A servo motor turns a robot's turret on its base through a gear pair and a reducer, and this is the small gear on its shaft. Measured from the motor's flange face, the 22 mm shaft has a shoulder at 6 and ends at 57, with an M8 thread in its end and a 6 mm wide key from 22 to 54; the mating gear has 98 teeth of module 1.5 and 20° pressure angle, lies between 43 and 57, and its axis is 95.25 mm away. The pinion passes through a 56 mm bore with the motor, transmits 25 N m at peak and runs at up to 2,500 rpm in grease; 400 are made a year.

Centre distance and module fix the teeth: 2 × 95.25 / 1.5 − 98 = 29. Their tips are 46.5 mm across and pass the 56 mm bore. The toothed part is 16 wide, 1 mm more than the mating gear on each side, so the full face meshes despite small errors in height.

At 25 N m the teeth carry 1,150 N, about 155 MPa at the root by the Lewis formula. Strength is easy; wear is the concern, so the pinion is turned and hobbed from 42CrMo4, induction hardened, and ground.

A 38 mm hub reaches back to the shaft's shoulder. The whole piece is 52 long and ends 1 mm beyond the shaft, so a washer and screw in the shaft's end clamp the pinion and not the shaft. The keyway is broached right through.

CAD program (FreeCAD, mm):

```python
"""J1 pinion. z = 0 is its toothed end, 58 from the motor's flange face; z runs back toward the motor."""

import math

import FreeCAD as App
import Part
from FreeCAD import Vector

LEAD = 0.5  # lead-in chamfer of seats and spigots
PILOT_L, SHAFT, SHAFT_L, KEY = 5, 22, 57, 6
KEY_DEPTH = 2.8  # DIN 6885: in the hub
J1_MODULE, J1_TEETH = 1.5, 29
J1_GEAR_W = 14


def turned(profile):
    """A solid of revolution from (radius, height) points, standing on the origin."""
    points = [Vector(r, 0, z) for r, z in profile]
    face = Part.Face(Part.makePolygon(points + points[:1]))
    return face.revolve(Vector(0, 0, 0), Vector(0, 0, 1), 360)


BACKLASH = 0.06  # of the module, on each gear
WIDTH = J1_GEAR_W + 2
HUB = 38
LENGTH = SHAFT_L - PILOT_L  # an end screw draws its hub against the rotor's shoulder


def flank(module, teeth, backlash):
    """One side of an involute tooth that points along x, from root to tip, as (radius, angle)."""
    pitch, pressure = module * teeth / 2, math.radians(20)
    base, root, tip = pitch * math.cos(pressure), pitch - 1.25 * module, pitch + module

    def involute(r):
        angle = math.acos(min(base / r, 1))
        return math.tan(angle) - angle

    half = (math.pi * module / 2 - backlash) / (2 * pitch) + involute(pitch)
    return [(r, half - involute(r)) for r in (root + (tip - root) * k / 5 for k in range(6))]


def spline(points):
    curve = Part.BSplineCurve()
    curve.interpolate(points)
    return curve.toShape()


def toothed(module, teeth):
    """The face of a spur gear."""
    sides, step, edges = flank(module, teeth, BACKLASH * module), math.tau / teeth, []

    def at(r, a):
        return Vector(r * math.cos(a), r * math.sin(a), 0)

    (root, wide), (tip, narrow) = sides[0], sides[-1]
    for k in range(teeth):
        edges += [
            spline([at(r, k * step - a) for r, a in sides]),
            Part.Arc(*(at(tip, k * step + f * narrow) for f in (-1, 0, 1))).toShape(),
            spline([at(r, k * step + a) for r, a in sides[::-1]]),
            Part.Arc(at(root, k * step + wide), at(root, (k + 0.5) * step), at(root, (k + 1) * step - wide)).toShape(),
        ]
    return Part.Face(Part.Wire(edges))


def keyway(shaft, key, length):
    """The slot of a hub, toward +x."""
    return Part.makeBox(shaft / 2 + KEY_DEPTH, key, length, Vector(0, -key / 2, 0))


gear = toothed(J1_MODULE, J1_TEETH).extrude(Vector(0, 0, WIDTH))
hub = turned([(0, 0), (HUB / 2, 0), (HUB / 2, LENGTH - LEAD), (HUB / 2 - LEAD, LENGTH), (0, LENGTH)])
bore = turned([(0, 0), (SHAFT / 2, 0), (SHAFT / 2, LENGTH - LEAD), (SHAFT / 2 + LEAD, LENGTH), (0, LENGTH)])

pinion = gear.fuse(hub).removeSplitter()
pinion = pinion.cut(bore).cut(keyway(SHAFT, KEY, LENGTH))

result = pinion.removeSplitter()
Part.show(result)
```
